The upper arm of a subsea manipulator is split lengthwise; design its starboard half, eight a year. Let x run from the shoulder pin, y up from the pins' line, and z outward from the joint between the halves.

25 mm pins pass at x = 0 and 690. The knuckles on them are 54 mm wide over both halves. Two 52 mm cylinders lie between the halves, open below, with hoses above them. Their 20 mm wide eyes turn on 16 mm pins at x = 319.5 and 369, y = 0.

The port half has M8 clearance holes at (110, 37), (270, 52), (430, 52) and (580, 41), an 8 mm dowel hole at (190, 45) and a dowel slot at (505, 48).

If the arm is forced until its reliefs open, this half takes 0.95 kN m at the cylinder pins and 14.5 kN along its length. It works in sea water and needs its own anode.

The half is milled from 6061-T6 plate: a side wall with a bowed back that reaches the joint face. Together the halves form a channel open at the belly, which shelters the cylinders and leaves room for hoses under the back.

The inner face lies at z = 27.2, so the gap is 54.4 mm for the 54 mm knuckles. The wall is 11.8 mm thick and about 100 mm deep at the cylinder pins. Counting that wall alone, bending gives 48 MPa and the pull 15 MPa, about a quarter of the alloy's yield.

Round the cylinder pins, a boss comes in to z = 10.5. It guides the 20 mm eyes in a 21 mm gap and shortens the pins' free span. Set screws lock those pins.

Four M8 threads and two dowel seats match the port half. The pin seats are reamed through both halves once they are dowelled and screwed together, so that they line up. Shallow outside pockets save weight, and an M6 thread takes the anode.

CAD program (OpenSCAD, mm):

```openscad
// Starboard upper arm.

$fn = 96;

PEG_D = 8;
PEG_L = 20;
UPPER_L = 690;
GAP = 54.4;
UPPER_W = 78;
EYE_GAP = 21;
PIN_D = 25;
DOWEL_D = 16;
LOCK_Z = 18;
SHOULDER_ANCHOR = 319.5;
ELBOW_ANCHOR = UPPER_L - 321;
UPPER_SCREWS = [[110, 37], [270, 52], [430, 52], [580, 41]];
UPPER_DOWELS = [[190, 45], [505, 48]];
PEG_DEPTH = PEG_L / 2 + 2;  // the dowels' seats in the links
UPPER_ANODE = [345, 28];

half = UPPER_W / 2;
eps = 0.01;

shape = [
    [-36, -36, 34], [500, -36, 60], [560, -15, 30], [650, -15, 12], [672, -36, 12],
    [UPPER_L + 42, -36, 36], [UPPER_L + 42, 41, 36], [UPPER_L / 2, 70, 900], [-36, 33, 34]
];
back = [[88, 26, 6], [UPPER_L / 2, 50, 900], [610, 30, 6], [610, 90], [88, 90]];
recesses = [
    [[55, -24], [275, -24], [275, 38], [55, 18]],
    [[420, -24], [490, -24], [560, 0], [560, 28], [420, 39]]
];

function xy(p) = [p[0], p[1]];
function unit(v) = v / norm(v);

// The arc of radius r that rounds corner p between its neighbours a and b.
function arc(a, p, b, r) =
    let (
        u = unit(a - p),
        v = unit(b - p),
        angle = acos(u * v),
        centre = p + unit(u + v) * r / sin(angle / 2),
        first = p + u * r / tan(angle / 2) - centre,
        start = atan2(first[1], first[0]),
        sweep = (cross(p - a, b - p) > 0 ? 1 : -1) * (180 - angle),
        steps = $fn / 4
    )
    [for (i = [0 : steps]) centre + r * [cos(start + sweep * i / steps), sin(start + sweep * i / steps)]];

// A closed outline. A third number rounds that corner.
module outline(points) {
    n = len(points);
    polygon([
        for (i = [0 : n - 1])
            let (p = points[i])
            each len(p) == 3
                ? arc(xy(points[(i + n - 1) % n]), xy(p), xy(points[(i + 1) % n]), p[2])
                : [p]
    ]);
}

// Holes up from the z = 0 face.
module holes(points, d, depth) {
    for (p = points)
        translate([p[0], p[1], -eps])
            cylinder(d = d, h = depth + eps);
}

module body() {
    intersection() {
        union() {
            translate([0, 0, -1])
                linear_extrude(half + 2)
                    outline(back);
            translate([-50, -50, GAP / 2])
                cube([UPPER_L + 100, 140, half - GAP / 2 + 1]);
        }
        linear_extrude(half)
            outline(shape);
    }
    translate([0, 0, EYE_GAP / 2])
        linear_extrude((GAP - EYE_GAP) / 2 + eps)
            hull()
                for (x = [SHOULDER_ANCHOR, ELBOW_ANCHOR])
                    translate([x, 0])
                        circle(d = 32);
}

// Two dowels in the starboard half line up the port half.
// The screws are tapped in the starboard half, which takes the anode.
module link_holes(screws, dowels, anode) {
    holes(dowels, PEG_D, PEG_DEPTH);
    holes(screws, 8, 20);
    translate([anode[0], anode[1], half - 12])
        cylinder(d = 6, h = 12 + eps);
}

difference() {
    body();
    for (recess = recesses)
        translate([0, 0, half - 3])
            linear_extrude(3 + eps)
                outline([for (p = recess) [p[0], p[1], 11]]);
    holes([[0, 0], [UPPER_L, 0]], PIN_D, half + eps);
    holes([[SHOULDER_ANCHOR, 0], [ELBOW_ANCHOR, 0]], DOWEL_D, half + eps);
    for (x = [SHOULDER_ANCHOR, ELBOW_ANCHOR])
        translate([x, 0, LOCK_Z])
            rotate([90, 0, 0])
                cylinder(d = 5, h = 20);
    link_holes(UPPER_SCREWS, UPPER_DOWELS, UPPER_ANODE);
}
```
